A glue cartridge stands in a small air-pressure tank, and this is the tank's bottom. The relief valve opens at 8 bar.

The wall is a mild steel tube with a 158 mm bore, 5 mm thick; the bottom closes its lower end for good. No crevice may stay open to rust on either side.

Through the middle goes an outlet fitting from below, M30 x 1.5, its thread reaching 17 mm up. Under the thread it has a 28 mm neck, 2.5 mm long, with a 28 x 2 mm O-ring, and then a flat shoulder that meets your underside. The tank stands on a plate with four M6 screws from below on a radius of 55, which reach 6.4 mm into your part and mustn't leak. A flat basket, 156 mm across, rests on top with the cartridge; a ram presses on it with up to 750 N. That's 400 a year.

Pressure alone would allow a thinner disc: at 8 bar an 18 mm plate with its rim held sees about 0.75 × 0.8 × 79²/18² = 12 MPa. The screws and the fitting need the depth.

The four M6 holes are blind. Thread, run-out and drill point take 13 mm, so 5 mm of solid steel stays above them and nothing can leak past a screw. The M30 thread is 15.5 mm long.

The disc is S235, like the tube, so the two weld easily. It is 157.6 mm across, 0.2 mm clear all round, and has a 5 mm bevel at both rims. It can thus be welded from inside and outside, with no open gap.

Under the thread is a recess of 31.25 mm, 2.5 mm deep, with a small lead-in. It leaves 1.63 mm for the 2 mm cord, a squeeze of 19 %. Turning in two chuckings makes all but the M6 holes.

The model, in CadQuery:

```python
"""Tank floor."""

import cadquery as cq

PITCH = {3: 0.5, 4: 0.7, 5: 0.8, 6: 1, 8: 1.25, 12: 1.75}
TANK_D = 168
TANK_WALL = 5
TANK_FLOOR = 18
TANK_BOLT_R = 55
OUTLET_RING = (28, 2)
SWING_TURN = 45
OUTLET_M = 30


def turned(points):
    """Revolves the profile of (diameter, z) points about Z."""
    return cq.Workplane("XZ").polyline([(d / 2, z) for d, z in points]).close().revolve(360, (0, 0, 0), (0, 1, 0))


def tapped(m, depth):
    """The drill for a blind tapped hole, which ends in the drill's point."""
    d, end = m - PITCH[m], depth + 3 * PITCH[m]
    return turned([(0, 0), (m, 0), (m, depth), (d, depth), (d, end), (0, end + 0.3 * d)])


TANK_BORE, OUTLET_SEAT = TANK_D - 2 * TANK_WALL, OUTLET_RING[0] + 3.25

d, bevel = TANK_BORE - 0.4, TANK_WALL
part = turned([(OUTLET_SEAT + 1, 0), (d - 2 * bevel, 0), (d, bevel), (d, TANK_FLOOR - bevel), (d - 2 * bevel, TANK_FLOOR), (OUTLET_M, TANK_FLOOR), (OUTLET_M, 2.5), (OUTLET_SEAT, 2.5), (OUTLET_SEAT, 0.5)])  # bevelled for a weld from each side

drill = tapped(6, 8.5).val()
bolts = cq.Workplane("XY").polarArray(TANK_BOLT_R, SWING_TURN, 360, 4).eachpoint(lambda loc: drill.moved(loc))

result = part.cut(bolts)
```
